Three hydraulic rods close on an upright casing from three sides and must hold it centred. This is the contact piece for the rod in the ring's gate.

- The rod ends in a shoulder, 42 mm across, with a spigot of 24.9 mm, 17 mm long. A cross hole of 8.2 mm runs vertically through the spigot, 7 mm from the shoulder.
- With the rod fully back, the shoulder is 346 mm from the ring's centre. The contact face must then lie on a 610 mm circle.
- A gland's face is 1 mm behind the shoulder, so nothing may reach back past it.
- Casings measure 539 to 579 mm, rusty or coated.
- Push is up to 41 kN, with 3.5 kN along the casing.
- The ring may be lowered over a casing's cut end.
- Twelve a year, for use in the sea.

The distance from shoulder to face is fixed: 346 − 305 = 41 mm. I mill the shoe from a block of 42CrMo4, because its face must bite into steel casing and can be hardened there.

The face is 95 mm wide and 70 mm high, hollowed to a radius of 305 mm. That is larger than any casing in the range, so the middle touches first and the corners don't dig in. Ten grooves at 6 mm pitch, 1.8 mm deep, leave crests 0.5 mm wide. They lie across the casing's length and so resist sliding along it.

Behind the face the body narrows to 62 mm. The lower edge is bevelled at 30°, so that it finds its way over a cut end.

A 25 mm bore, 18 mm deep, takes the spigot with room at the bottom, so the push goes through the shoulder at about 50 MPa. One M8 screw from above passes through the cross hole and keeps the shoe from coming off or turning on the rod.

The part in build123d (millimetres):

```python
"""Gate shoe. The origin is on the rod's axis, at its shoulder; z points to the casing and y up."""

import math
from build123d import *

M8 = (8, 1.25, 6.8)
LEAD_IN = 0.8
CLAMPS = [(30, 356), (150, 356), (270, 373)]  # each rod's angle, and distance of its cylinder body's front from the ring's centre
GATE_NECK = CLAMPS[2][1] - CLAMPS[0][1]  # the gate's shoe is so much longer, which puts all three shoes on one circle
ROD_SPIGOT, ROD_SPIGOT_L, SHOE_PIN, SHOE_PIN_HOLE = 25, 17, 7, 8.2
SHOE_W, SHOE_H, SHOE_L, SHOE_T, SHOE_NECK, SHOE_R = 95, 70, 24, 8, 62, 305
SHOE_TEETH, SHOE_PITCH, SHOE_CUT, SHOE_FLUTE = 10, 6, 1.8, 6  # crests 0.5 wide
SHOE_LEAD, SHOE_LEAD_ANGLE = 6, 30  # the lower edge is bevelled, to find its way over the casing's end
DOWN = (Align.CENTER, Align.CENTER, Align.MAX)
PY = (0, 1, 0)
NY = (0, -1, 0)
NZ = (0, 0, -1)


def facing(normal, points):
    """Places on a face with that outward normal."""
    return Locations(*[Plane(p, z_dir=normal).location for p in points])


def beneath(points, z=0):
    return facing(NZ, [(x, y, z) for x, y in points])


def hole(d, depth):
    Cylinder(d / 2, depth, align=DOWN, mode=Mode.SUBTRACT)


def seat(d, depth):
    """A bore with a lead-in."""
    hole(d, depth)
    Cone(d / 2, d / 2 + LEAD_IN, LEAD_IN, align=DOWN, mode=Mode.SUBTRACT)


SHOE_GROOVES = [SHOE_H / 2 - 2 - SHOE_PITCH * k for k in range(SHOE_TEETH)]
SHOE_LEAD_H = SHOE_LEAD / math.tan(math.radians(SHOE_LEAD_ANGLE))
neck = GATE_NECK

face = SHOE_L + neck
tip = face + SHOE_R - math.sqrt(SHOE_R ** 2 - SHOE_W ** 2 / 4)
with BuildPart() as shoe:
    with BuildSketch(Plane.XZ) as plan:
        with BuildLine():
            Polyline((SHOE_W / 2, tip), (SHOE_W / 2, face - SHOE_T / 2), (SHOE_NECK / 2, face - SHOE_T), (SHOE_NECK / 2, 0),
                     (-SHOE_NECK / 2, 0), (-SHOE_NECK / 2, face - SHOE_T), (-SHOE_W / 2, face - SHOE_T / 2), (-SHOE_W / 2, tip))
            ThreePointArc((-SHOE_W / 2, tip), (0, face), (SHOE_W / 2, tip))
        make_face()
        fillet([v for v in plan.vertices() if abs(v.Y - face + SHOE_T) < 0.01], 6.5)
    extrude(amount=SHOE_H / 2, both=True)
    with Locations(*[Location((0, y, face + SHOE_R), (90, 0, 0)) for y in SHOE_GROOVES]):  # teeth against slipping along the casing
        Torus(SHOE_R + SHOE_CUT - SHOE_FLUTE / 2, SHOE_FLUTE / 2, mode=Mode.SUBTRACT)
    with facing(NY, [(0, -SHOE_H / 2, face + SHOE_R)]):
        Cone(SHOE_R, SHOE_R + SHOE_LEAD, SHOE_LEAD_H, align=DOWN, mode=Mode.SUBTRACT)
    with beneath([(0, 0)]):
        seat(ROD_SPIGOT, ROD_SPIGOT_L + 1)
    with facing(PY, [(0, SHOE_H / 2, SHOE_PIN)]):
        hole(SHOE_PIN_HOLE, SHOE_H / 2)
        hole(M8[0], SHOE_H)

result = shoe.part
```
